An indoor robot backs onto its charging dock, whose spring contacts touch two of these pieces, one for each pole.

- Current 3 A at 42 V
- The contact may land up to 35 mm to either side of the middle and 3 mm above or below it
- Contacts slide on at each docking, several times a day
- The two pieces lie 18 mm apart in height, centre to centre, with at least 5 mm of insulation between them
- An insulating holder, shaped afterwards to suit, supports the piece from behind; two M3 screws come through it, 28 mm to either side of the middle, and reach up to 5 mm into the piece
- One of these screws also clamps the supply wire's tag
- No screw or hole may show on the contact face
- Room: 95 mm long, 12 mm deep
- Dry indoor air, 400 pieces a year

Sliding contact and 3 A call for a conductor that machines cleanly and does not tarnish: C360 brass, milled from flat bar and nickel-plated by 8 µm.

The bar is 87 mm long with round ends. Its full height runs 37.5 mm to either side, beyond the 35 mm docking error. At 12 mm high, less a 1 mm chamfer at each edge, 10 mm of flat face covers the 3 mm height error, and 6 mm stays free between the bars. The chamfer lets the spring contact ride on without catching.

Thickness follows from the hidden screws. Their holes are tapped 6 mm deep and drilled 7.5 mm; with the drill's point they end about 8.2 mm in. A 10 mm bar keeps nearly 2 mm of solid metal in front of them.

The part in build123d (millimetres):

```python
"""Charging bar."""

import math
from functools import cache
from build123d import *

ROOF_Z = 961
SIDES = (-1, 1)  # left, right
PITCH = {3: 0.5, 4: 0.7, 5: 0.8, 6: 1, 8: 1.25}
BAR_L = 87
BAR_W = 12
BAR_T = 10
BAR_SCREW_X = 28
BAR_THREAD, BAR_DRILL, BAR_EDGE = 6, 7.5, 1
ON_FLOOR = (Align.CENTER, Align.CENTER, Align.MIN)
HANGING = (Align.CENTER, Align.CENTER, Align.MAX)


def both(points):
    """The points on the left, then on the right."""
    return [(side * x, y) for side in SIDES for x, y in points]


def pierce(points, d, plane=Plane.XY, depth=None):
    """Round holes at points of a plane: right through, or so deep below it."""
    with Locations(*[plane * Pos(*p) for p in points]):
        Cylinder(d / 2, depth or 4 * ROOF_Z, align=HANGING if depth else Align.CENTER, mode=Mode.SUBTRACT)


def blind_taps(points, d, thread, drill, plane):
    """Tapped blind holes below a plane, with the rest of the tap drill's hole and its point."""
    core = (d - PITCH[d]) / 2
    pierce(points, d, plane, thread)
    pierce(points, 2 * core, plane, drill)
    with Locations(*[plane * Pos(*p, -drill) * Rot(180, 0, 0) for p in points]):
        Cone(core, 0, core / math.tan(math.radians(59)), align=ON_FLOOR, mode=Mode.SUBTRACT)


@cache
def make_charging_bar():
    """z = 0 on its back."""
    with BuildPart() as bar:
        with BuildSketch():
            SlotOverall(BAR_L, BAR_W)
        extrude(amount=BAR_T)
        chamfer(bar.edges().group_by(Axis.Z)[-1], BAR_EDGE)
        blind_taps(both([(BAR_SCREW_X, 0)]), 3, BAR_THREAD, BAR_DRILL, -Plane.XY)
    return bar.part


result = make_charging_bar()
```
